- Upper end of a table leg, where the leg bolts to the table.
- Datum: the leg's axis. An 80 x 80 x 4 mm tube with 8 mm outer corners is welded centrally underneath.
- Above is a flat seat with four M16 threads on a 106 mm square. Raised edges bound the seat on two sides, 72 mm from the axis, with a 12 mm radius where they meet.
- Screws have 24 mm hexagon heads and 30 mm washers, and are tightened from below with a socket.
- Load: 12 kN down the leg, plus 358 Nm from a side push.
- The tube's far end is drilled and tapped after welding, and the leg is washed out before painting.
- Quantity: 1,600 a year.

A washer on the 106 mm square reaches 53 + 15 = 68 mm from the axis, so the plate is 140 mm square. That also leaves 2 mm to the seat's raised edges. Corners of 10 mm radius stay clear of the seat's 12 mm one.

The screws sit on the diagonals, 21.7 mm from the tube's rounded corners, which leaves room for a weld bead and a socket. Holes of 17.5 mm are the medium clearance for M16 and let the leg settle on the threads.

A 40 mm square window in the middle lets chips and wash water out of the tube before the leg is bolted on. It lies well inside the tube, so the weld is untouched.

The outline and holes are all flat work, laser cut from 10 mm S355. It is powder coated with the leg.

CAD program (OpenSCAD, mm):

```openscad
// Head plate.

$fn = 96;

head = 140;  // head plate
head_t = 10;
head_r = 10;
head_window = 40;  // lets chips and wash water out of the leg
screw_square = 106;
screw_hole = 17.5;  // ISO 273 medium
screws = [for (y = [-1, 1], x = [-1, 1]) [x * screw_square / 2, y * screw_square / 2]];

module rounded_square(size, r) {
    offset(r = r)
        square(size - 2 * r, center = true);
}

linear_extrude(height = head_t)
    difference() {
        rounded_square(head, head_r);
        rounded_square(head_window, head_r);
        for (at = screws)
            translate(at)
                circle(d = screw_hole);
    }
```
